Background: in a model helicopter a rocking shaft raises and lowers a small swivel block under the mast, which sets the pitch of the rotor blades. This part links the shaft to the block.

Requirements, from the shaft's axis:
- The shaft is 5 mm across and lies level between two frame plates 20 mm apart. It has a flat 6 mm long, 2 mm from its axis, on the side away from the mast.
- The block's centre is 24 mm away. The block is 10 mm long, 14 mm wide and 5 mm high. A 2.5 mm steel pin sticks out of each side, to 9.8 mm from the middle.
- The shaft rocks 6° either way while the block moves straight up and down.
- Stalled servo: 92 N at the block, shared by the pins.
- The part goes in after the block. Vibration throughout.
- Output: 1,000 a year.

The pins travel straight while the arm swings, so the pin holes must be slots. If they are open at the tips, the fork also slides onto the pins during assembly.

I mill it from aluminium 6061-T6. It is 19.6 mm wide, which leaves 0.2 mm to each frame plate. The prongs stand 14.2 mm apart and are 2.7 mm thick. The slots are 2.58 mm high, so there is little lost motion in the blade pitch.

Each pin presses with 46 N on 2.5 x 2.7 mm, about 7 MPa. The fork is 9 mm high, so 3.2 mm of metal stays above and below each slot.

The throat has 4.3 mm corners for a stout cutter. Its floor is 14.5 mm from the shaft, so the block's square corners just miss those radii.

An M3 set screw from the back bears on the shaft's flat, through 4.5 mm of thread. It is set with thread locker, because vibration would work it loose and the blades' pitch would no longer follow the shaft.

The model, in build123d:

```python
"""Collective fork. It turns about y; its slotted prongs take the swivel's pins."""

from math import acos, sin, tan
from build123d import *

M3 = 3
PLAY = 0.04  # above and below each pin in its slot
SLACK = 0.1  # along shafts, and on flats
LEVER_X = 24
SHAFT_D = 5
FORK_W, FORK_H, FORK_BACK, FORK_TIP = 19.6, 9, 7, 3
FORK_SLOT, FORK_THROAT, FORK_R = 5, 9.5, 4.3
SWIVEL_W = 14
SWIVEL_PIN = 2.5
X = Vector(1, 0, 0)
Y = Vector(0, 1, 0)


def outline(*corners):
    """A face through corners (x, y), or (x, y, radius) where one is rounded, or (x, y, 0, size) where one is chamfered."""
    points, runs = [Vector(c[0], c[1]) for c in corners], []
    for k, (corner, p) in enumerate(zip(corners, points)):
        if len(corner) == 2:
            runs.append([p])
            continue
        a, b = (points[k - 1] - p).normalized(), (points[(k + 1) % len(points)] - p).normalized()
        half, r = acos(a.dot(b)) / 2, corner[2]
        runs.append([p + a * (r / tan(half)), p + (a + b).normalized() * (r / sin(half) - r), p + b * (r / tan(half))] if r else [p + a * corner[3], p + b * corner[3]])
    edges = []
    for run, following in zip(runs, runs[1:] + runs[:1]):
        edges += [Edge.make_three_point_arc(*run)] if len(run) == 3 else [Edge.make_line(*run)] if len(run) == 2 else []
        edges += [Edge.make_line(run[-1], following[0])] if (run[-1] - following[0]).length > 1e-6 else []
    return upward(Face(Wire(edges)))


def upward(face):
    return face if face.normal_at().Z > 0 else -face


def slab(face, start, end, plane=Plane.XY, mode=Mode.ADD):
    """Extrudes a sketch between two levels of a plane."""
    extrude(plane.offset(start) * face, end - start, dir=plane.z_dir, mode=mode)


def round_bar(d, start, direction, length, mode=Mode.ADD):
    add(Solid.make_cylinder(d / 2, length, Plane(origin=start, z_dir=direction)), mode=mode)


def hole(d, start, direction, depth):
    round_bar(d, start, direction, depth, Mode.SUBTRACT)


def brick(xs, ys, zs, mode=Mode.ADD):
    add(Solid.make_box(xs[1] - xs[0], ys[1] - ys[0], zs[1] - zs[0], Plane(origin=(xs[0], ys[0], zs[0]))), mode=mode)


gap, tip, slot = SWIVEL_W / 2 + SLACK, -LEVER_X - FORK_TIP, SWIVEL_PIN / 2 + PLAY
half = [(FORK_BACK, FORK_W / 2), (tip, FORK_W / 2), (tip, gap), (FORK_THROAT - LEVER_X, gap, FORK_R)]
with BuildPart() as part:
    slab(outline(*half, *[(c[0], -c[1], *c[2:]) for c in half[::-1]]), -FORK_H / 2, FORK_H / 2)
    brick((tip, tip + FORK_SLOT), (-FORK_W, FORK_W), (-slot, slot), Mode.SUBTRACT)
    hole(SHAFT_D, (0, -FORK_W / 2, 0), Y, FORK_W)
    hole(M3, (0, 0, 0), X, FORK_BACK)

result = part.part
```
